A walking toy's leg bar swings on this pin, which stands out sideways from the plastic hip frame. The frame has a blind seat of 2.96 mm bore, 6.8 mm deep from its face; the bar's eye is 6.4 mm wide with a 3.15 mm bore, rocks 12° each way about 70 times a minute, and needs 0.2 mm of float on each side. The toy's swaying wall leaves 8 mm clear beyond the frame's face, and a child leaning on the head bends the pin with up to 0.55 N·m at that face. Use is indoors, with grease, and 400,000 are needed a year.

The bore sets a 3 mm shank. Bending gives 550 / (π × 3³ / 32) = 207 MPa, which drawn low-carbon steel carries, so C10C wire will do without heat treatment.

The length under the head is the stack itself: 6.8 of seat, 6.4 of eye and 0.4 of float make 13.6 mm. The tip stops on the seat's floor, so the float comes from the pin's length and not from how hard the press pushes.

A head 4.4 mm across keeps the eye on. It is only 0.7 mm thick and ends 7.5 mm from the frame's face, inside the 8 available. That little metal is upset in one blow, which suits 400,000 a year. The tip is chamfered to find the seat, and a knurl is rolled behind it to hold in the plastic.

The model, in OpenSCAD:

```openscad
// Hip pin.

$fn = 96;

HIP_PIN_D = 3;
PIN_HEAD_D = 4.4;
PIN_HEAD_T = 0.7;
HIP_SEAT = 6.8;
THIGH_W = 6.4;
LEG_FLOAT = 0.2;
HIP_PIN_L = HIP_SEAT + THIGH_W + 2 * LEG_FLOAT;

// The head bears on z = 0.
module pin_profile(d, length) {
    polygon([
        [0, -length],
        [d / 2 - 0.2, -length],
        [d / 2, 0.3 - length],
        [d / 2, 0],
        [PIN_HEAD_D / 2, 0],
        [PIN_HEAD_D / 2, PIN_HEAD_T - 0.3],
        [PIN_HEAD_D / 2 - 0.3, PIN_HEAD_T],
        [0, PIN_HEAD_T]
    ]);
}

rotate_extrude()
    pin_profile(HIP_PIN_D, HIP_PIN_L);
```
